Twelve coils of a servo motor are joined at the rear of the stator. This part carries that wiring and keeps it away from the turning shaft. Datum: the tops of the coil supports, rearward positive.

- Supports: twelve, with outer corners at 56.0 mm radius.
- Coil ends: two per coil, sleeved to Ø2.2, rising 11 mm above the datum. In each coil's own frame they stand 52.3 mm out, at -6.7 and +10.8 mm sideways; coils repeat every 30°.
- Jumpers: Ø2.2, straight, from one coil's second end to the first end three coils on. They cross in three layers, 2.3 mm apart.
- Phase leads: three, Ø2.2, from the power socket to the first ends of three neighbouring coils.
- Rear bearing hub: fixed, Ø56, its end at 10 mm.
- Housing bore: Ø122.
- About 130 °C, varnished in place, flame-retardant.
- 10,000 a year.

Wires that work loose here would reach the rotor, so the part is first a barrier and then a wiring board. Glass-filled PA6 in a flame-retardant grade takes the heat, and moulding gives all the small features at once.

The floor is 1.8 mm thick. A skirt 3 mm deep drops outside the coil supports with about 0.3 mm to spare, which centres the ring.

Twenty-four holes pass the coil ends. They taper from Ø3.4 below to Ø2.8 above, so all the sleeves find their way in together.

At the middle of each jumper's path stands a fork. Its gap is 2.2 mm at the floor and, with the draft, 2.4 mm at the top, so it guides the sleeve but does not grip it: the soldered ends and the varnish keep the jumper from lifting out. The fork is 6.5 high, and the top layer's centre lies at 5.75, so all three layers are held sideways.

Inside, a round guard rises 12 mm. It overlaps the fixed bearing hub by 2 mm with at least 1.3 mm of radial gap, so no lead or sleeved wire can get past to the shaft.

The part in CadQuery (millimetres):

```python
"""Connection ring. The coils' tails stand through its floor, and a fork holds the middle of each jumper.
Its guard reaches over the rear bearing's hub, and so shuts all wiring off from the rotor."""

from math import atan2, cos, degrees, radians, sin, tan
import cadquery as cq

LEAD_IN = 0.5
DRAFT = 1
TEETH = 12
TOOTH_ANGLE = 360 / TEETH
SLEEVE = 2.2
TAILS = [(52.3, -6.7), (52.3, 10.8)]
CONNECTION_R, CONNECTION_T, SKIRT_H, GUARD_R, GUARD_H = 58.1, 1.8, 3, 29.3, 12
TAIL_HOLE = 2.8
FORK_T = 1.4
FORK_W = 4
FORK_H = 6.5


def slope(angle):
    return tan(radians(angle))


def half_section(points):
    """A sketch to revolve about z, through (r, z) or (r, z, corner radius)."""
    outline = [p[:2] for p in points]
    section = cq.Sketch().polygon(outline + outline[:1])
    for r, z, radius in (p for p in points if len(p) == 3):
        section = section.reset().vertices(cq.NearestToPointSelector((r, z, 0))).fillet(radius)
    return section.reset()


def tail_at(k, end):
    """Where the start (0) or finish (-1) of the coil k teeth on from +x stands."""
    x, y = TAILS[end]
    a = radians(TOOTH_ANGLE * k)
    return cq.Vector(x * cos(a) - y * sin(a), x * sin(a) + y * cos(a), 0)


skirt, guard = CONNECTION_R - CONNECTION_T, GUARD_R + CONNECTION_T
middle = (tail_at(0, -1) + tail_at(3, 0)) * 0.5

holder = cq.Workplane("XZ").placeSketch(half_section([
    (GUARD_R, 0), (skirt, 0), (skirt + 0.1, LEAD_IN - SKIRT_H), (skirt + 0.1 + LEAD_IN, -SKIRT_H), (CONNECTION_R - 0.1, -SKIRT_H), (CONNECTION_R, CONNECTION_T),
    (guard, CONNECTION_T, 0.8), (guard - 0.2, GUARD_H), (GUARD_R + 0.2, GUARD_H)])).revolve(360, (0, 0, 0), (0, 1, 0))

prongs = (
    cq.Sketch()
    .rarray(SLEEVE + FORK_T, 1, 2, 1)
    .rect(FORK_T, FORK_W)
    .reset()
    .vertices()
    .fillet(0.4)
    .reset()
)
fork = (
    cq.Workplane("XY", origin=(0, 0, CONNECTION_T))
    .placeSketch(prongs)
    .extrude(FORK_H, taper=DRAFT)
    .translate((middle.Length, 0, 0))
    .rotate((0, 0, 0), (0, 0, 1), degrees(atan2(middle.y, middle.x)))
)
tail_holes = (
    cq.Workplane("XY")
    .pushPoints(TAILS)
    .circle(TAIL_HOLE / 2 + CONNECTION_T * slope(10))
    .extrude(CONNECTION_T, taper=10)
)
for k in range(TEETH):
    holder = holder.union(fork.rotate((0, 0, 0), (0, 0, 1), TOOTH_ANGLE * k))
    holder = holder.cut(tail_holes.rotate((0, 0, 0), (0, 0, 1), TOOTH_ANGLE * k))

result = holder
```
